To choose a metronome's bell rhythm, this piece carries hammer and bell past four cams, in five places 3.5 mm apart. It slides under a frame plate on two flanged bushes, 2.94 mm thick with 2.2 mm under the flange, 27 mm apart along the travel. Datum is the outer bush at the plate's underside, with the piece pulled fully out; y points inward, x toward the bell. The 2 mm thick hammer turns on an M2 screw along y, at x = −19 and 11.5 mm down, its middle plane at y = 15.15. Its 3 mm coil spring presses up at x = −26.5. The bell's M2 screw lies along x, 28.5 mm down in the same plane, and its washer seats at x = 23. A pull stem is screwed on at y = −20.5 and −26. A sprung nose of 1.2 mm radius acts at y = 4 from the +x side. The pull is up to 8 N; 2,000 a year.

Carrying hammer and bell on the same piece keeps their distance equal in all five places. I cut it from 2 mm mild steel sheet, bend it twice at 2 mm radius and zinc it; 8 N asks for nothing stronger, and the bushes leave 0.2 mm of play.

The main strip is 9 mm wide. Two slots, 3.15 mm wide and 14 mm between end centres, guide it on the bushes and stop it at both ends, so no separate stops are needed.

One arm ends in a 7 mm lug bent down for the hammer's pivot, with reliefs beside it so the bend does not tear the arm. A shallow pocket, 3.2 mm wide and 0.8 mm deep, keeps the coil spring in place. The other arm is 10 mm wide and bends down to the bell's screw.

Five notches in the strip's edge, 0.35 mm deep at 3.5 mm pitch, match the sprung nose. The screw holes are tapped M2 in the sheet itself.

The model, in CadQuery:

```python
"""Selector slide, pulled fully out.

z = 0 is its underside; the brief's datum lies at x = 13, y = -8, z = 2.1.
Constants ending in _Z are heights above the table.
"""

import cadquery as cq

SHELF_Z = 78.5
SHEET, BEND_R = 2, 2
PLATE_Z = SHELF_Z - SHEET
UNDER = PLATE_Z - SHEET  # underside of all that lies against the main plate
END_PLAY = 0.1
WASHER_H = 0.5
BUSH_D = 3
ESCAPE_T = 0.8
SPACER_L = 2
BELL_BEATS = (6, 4, 3, 2)
CAM_T = 1.5
CAM_PITCH = CAM_T + SPACER_L
CAM_Y = ESCAPE_T / 2 + 3 * SPACER_L  # near face of the first cam
HAMMER_Y, TRAVEL = CAM_Y + CAM_T / 2, len(BELL_BEATS) * CAM_PITCH
SELECTOR_X = 13
STEM_SCREWS = (-28.5, -34)
SLIDE_W = 9
SLIDE_Y = (-37, 23.5)
GUIDE_Y = (-8, 19)
SLIDE_Z = UNDER - END_PLAY
DETENT_Y = -4
DETENT_R = 1.2
DETENT_DEEP = 0.35
HAMMER_X = -6
HAMMER_Z = 65
HAMMER_SPRING_X = -7.5
COIL_D = 3
COIL_POCKET = 0.8
BELL_X = 35.5
BELL_Z = 48
BELL_ARM_X = BELL_X + WASHER_H


def bend_down(x, y, z, heading, width):
    """A quarter bend in the slide's sheet, which leaves a flat whose underside is at z along a heading."""
    bend = (
        cq.Workplane("YZ")
        .moveTo(0, SHEET / 2)
        .rect(width, SHEET)
        .revolve(90, (0, -BEND_R, 0), (1, -BEND_R, 0))
    )
    return bend.rotate((0, 0, 0), (0, 0, 1), heading).translate((x, y, z))


LUG_Y = HAMMER_Y - SHEET / 2 - END_PLAY  # face of the slide's lug that the hammer lies against


def flat(x, y, length, width):
    """A rectangle of the slide's sheet with its low corner at x, y."""
    return cq.Workplane("XY").moveTo(x, y).rect(length, width, centered=False).extrude(SHEET)


lug_w, arm_w, edge = 7, 10, SELECTOR_X + SLIDE_W / 2
hammer_arm = SELECTOR_X - HAMMER_X - HAMMER_SPRING_X + 2.7

slide = (
    flat(SELECTOR_X - SLIDE_W / 2, SLIDE_Y[0], SLIDE_W, SLIDE_Y[1] - SLIDE_Y[0])
    .edges("|Z")
    .fillet(1.5)
    # arm over the hammer
    .union(flat(SELECTOR_X - hammer_arm, LUG_Y - SHEET, hammer_arm, 8.3))
    # arm to the bell
    .union(flat(SELECTOR_X, HAMMER_Y - arm_w / 2, BELL_ARM_X - BEND_R - SELECTOR_X, arm_w))
    # reliefs beside the lug
    .cut(flat(HAMMER_X - (lug_w + 3) / 2, LUG_Y + BEND_R + 0.8 - 6, lug_w + 3, 6))
    .union(flat(HAMMER_X - lug_w / 2, LUG_Y + BEND_R, lug_w, 1))
)

slots = (
    cq.Workplane("XY")
    .pushPoints([(SELECTOR_X, y - TRAVEL / 2) for y in GUIDE_Y])
    .slot2D(TRAVEL + BUSH_D + 0.15, BUSH_D + 0.15, 90)
    .extrude(SHEET)
)
detents = (
    cq.Workplane("XY")
    .pushPoints([(edge + DETENT_R - DETENT_DEEP, DETENT_Y - k * CAM_PITCH) for k in range(len(BELL_BEATS) + 1)])
    .circle(DETENT_R)
    .extrude(SHEET)
)
stem_holes = (
    cq.Workplane("XY")
    .pushPoints([(SELECTOR_X, y) for y in STEM_SCREWS])
    .circle(1)  # M2
    .extrude(SHEET)
)
spring_seat = (  # seat of the hammer spring
    cq.Workplane("XY")
    .moveTo(HAMMER_X + HAMMER_SPRING_X, HAMMER_Y)
    .circle(COIL_D / 2 + 0.1)
    .extrude(COIL_POCKET)
)
slide = slide.cut(slots).cut(detents).cut(stem_holes).cut(spring_seat)

slide = slide.union(bend_down(HAMMER_X, LUG_Y + BEND_R, 0, -90, lug_w))
slide = slide.union(bend_down(BELL_ARM_X - BEND_R, HAMMER_Y, 0, 0, arm_w))

for plane, offset, u, z, width in (
    ("XZ", -LUG_Y, HAMMER_X, HAMMER_Z, lug_w),
    ("YZ", BELL_ARM_X, HAMMER_Y, BELL_Z, arm_w),
):
    height = SLIDE_Z - BEND_R - z
    end = cq.Workplane(plane).workplane(offset=offset).center(u, z - SLIDE_Z)
    lug = (
        end.moveTo(0, height / 2)
        .rect(width, height)
        .extrude(SHEET)
        .union(end.circle(width / 2).extrude(SHEET))
        .cut(end.circle(1).extrude(SHEET))  # M2
    )
    slide = slide.union(lug)

result = slide
```
